The deck is the top floor of a racing drone and carries its battery, 35 mm wide, on 16 mm straps. Taking x across and y aft from midway between the middle motors, it rests on M3 posts at (±13, −126), (±29.5, −45) and (±15, 15); a 1 mm upright plate at y = −122 pushes 6 mm wide tabs, 0.9 mm long, up into it at x = ±11, and two accessory plates lie flat on top, sharing the front and rear post screws, each with one more M3 screw at (0, −110.5) or (0, −4) that tightens from above, the rear one with strap slots 23 x 2.6 mm at (±10.4, 7) that must stay open. Design for 30 N pressing down anywhere between the posts in a full-power climb, at the least mass; 3,000 a year.

Anything standing through the top would lift the accessory plates, so the sheet must be thicker than the 0.9 mm tabs. One millimetre of 7075-T6 does it. With 30 N midway between front and side posts, 81 mm apart, about 36 mm of net width gives (30 × 81/4) / (36 × 1²/6) = 101 MPa, well below the 500 MPa yield.

The outline is 66.6 mm wide only at the side posts and narrower elsewhere. Three pairs of strap slots, 20 and 25 mm long, leave 37.4 mm between them for the battery. Another pair matches the rear plate's slots, so one strap passes both.

Laser cutting suits the many openings. The two centre holes, drawn at 4.2 mm, are then reamed to 4.25 mm, +0.08/−0, for M3 clinch nuts underneath, so their screws tighten from above. The nuts are the hardened stainless kind for sheet of up to 90 HRB, as 7075-T6, at about 87 HRB, is too hard for common ones. Dog-bone slots clear the tabs' corners. Angled slots and round holes take out weight, and the plate is brushed and anodised.

CAD program (CadQuery, mm):

```python
"""Deck."""

import cadquery as cq

PLATE_T = 1
TIP_R = 0.8  # least outside corner
NOOK_R = 1.5  # least inside corner of an outline
SCREW_HOLE = 3.2
NUT_SHANK_D = 4.2
FRONT_POST, SIDE_POST, REAR_POST = (13, -126), (29.5, -45), (15, 15)
FRONT_CENTRE_SCREW, REAR_CENTRE_SCREW = (0, -110.5), (0, -4)
RIB_X, RIB_Y, RIB_PITCH, RIB_COUNT = 10, -109, 9.3, 4
RIBS = [(RIB_X, RIB_Y + k * RIB_PITCH, 10, 3.4, 45, 1.2) for k in range(RIB_COUNT)]
WIDE_RIBS = [(8.6, y, 11.5, 5.5, 32, 1.8) for y in (-70, -57)]
STRAP_X, STRAP_W = 19.8, 2.2
SPINE_SLOT = (0, -94.3, 17.5, 2, 90)
OVAL = (9, -32.2, 21.5, 7.2, 90)
SHARED_CUTS = [*RIBS, *WIDE_RIBS, SPINE_SLOT, OVAL, (STRAP_X, -88, 25, STRAP_W, 90)]
CAMERA_Y = -122
TAB_X = 11
TAB_W = 6
TAB_PLAY = 0.15
DOG_BONE_L, DOG_BONE_W = 2.4, 1.2  # clears a tab's corners at each end of its slot
DECK_OUTLINE = [
    (0, -130.5, 0), (17.5, -130.5, 4),  # the nose lies under the front plate
    (24, -101, 60), (27.7, -77, 2), (26, -72.5, 3), (26, -55.5, NOOK_R),
    (33.3, -49, TIP_R), (33.3, -36, TIP_R), (26.3, -28, 3), (19.3, 21.5, TIP_R), (0, 26, 30),
]
DECK_STRAPS = [(STRAP_X, y, 20, STRAP_W, 90) for y in (-52.8, -22)]
DECK_HOLES = [(0, -48.3, 6.3), (0, -15.3, 6.3), (0, 15, 10)]  # the last lightens the tail under the rear plate
TIE_W = 2.6
REAR_TIES = [(10.4, y, 23, TIE_W, 90) for y in (7, 39.3)]
DECK_TAIL_SLOT = REAR_TIES[0]  # a strap passes both plates


def both(*points):
    """Each point and its mirror image; a point on the centre line counts once."""
    return [(side * x, y) for x, y in points for side in ((1, -1) if x else (1,))]


LONG_POSTS = both(FRONT_POST, SIDE_POST)
SHORT_POSTS = both(REAR_POST)
CENTRE_SCREWS = [FRONT_CENTRE_SCREW, REAR_CENTRE_SCREW]


def rounded_polygon(corners):
    wire = cq.Wire.makePolygon([cq.Vector(x, y, 0) for x, y, _ in corners], close=True)
    for x, y, radius in corners:
        if radius:
            corner = cq.Vector(x, y, 0)
            vertex = min(wire.Vertices(), key=lambda v: (v.Center() - corner).Length)
            wire = wire.fillet2D(radius, [vertex])
    return wire


def symmetric(half):
    """A whole outline from its +x half, which starts and ends on the centre line."""
    corners = half + [(-x, y, radius) for x, y, radius in reversed(half[1:-1])]
    return rounded_polygon([(x, y, radius) for x, y, radius in corners if x or radius])


def slot_cutter(x, y, length, width, angle, corner=None):
    """A slot with round ends, or a rectangle with rounded corners."""
    plane = cq.Workplane("XY", origin=(x, y, 0)).transformed(rotate=(0, 0, angle))
    if corner:
        return plane.rect(length, width).extrude(PLATE_T).edges("|Z").fillet(corner)
    return plane.slot2D(length, width).extrude(PLATE_T)


deck = cq.Workplane("XY").add(symmetric(DECK_OUTLINE)).toPending().extrude(PLATE_T)

# Slots of the +x half, with their mirror images
for x, y, length, width, angle, *corner in [*SHARED_CUTS, *DECK_STRAPS, DECK_TAIL_SLOT]:
    for side_x, side_y in both((x, y)):
        turn = angle if side_x >= 0 else -angle
        deck = deck.cut(slot_cutter(side_x, side_y, length, width, turn, *corner))

for x, y, diameter in DECK_HOLES:
    deck = deck.pushPoints([(x, y)]).circle(diameter / 2).cutBlind(PLATE_T)

# Two dog-bone slots for the camera plate's tabs
tabs = both((TAB_X, CAMERA_Y))
tab_length = TAB_W + TAB_PLAY - DOG_BONE_W
tab_ends = [(x + side * tab_length / 2, y) for x, y in tabs for side in (-1, 1)]
deck = (
    deck.pushPoints(tabs)
    .rect(tab_length, PLATE_T + TAB_PLAY)
    .cutBlind(PLATE_T)
    .pushPoints(tab_ends)
    .slot2D(DOG_BONE_L, DOG_BONE_W, 90)
    .cutBlind(PLATE_T)
)

result = (
    deck.pushPoints(LONG_POSTS + SHORT_POSTS)
    .circle(SCREW_HOLE / 2)
    .cutBlind(PLATE_T)
    .pushPoints(CENTRE_SCREWS)
    .circle(NUT_SHANK_D / 2)
    .cutBlind(PLATE_T)
)
```
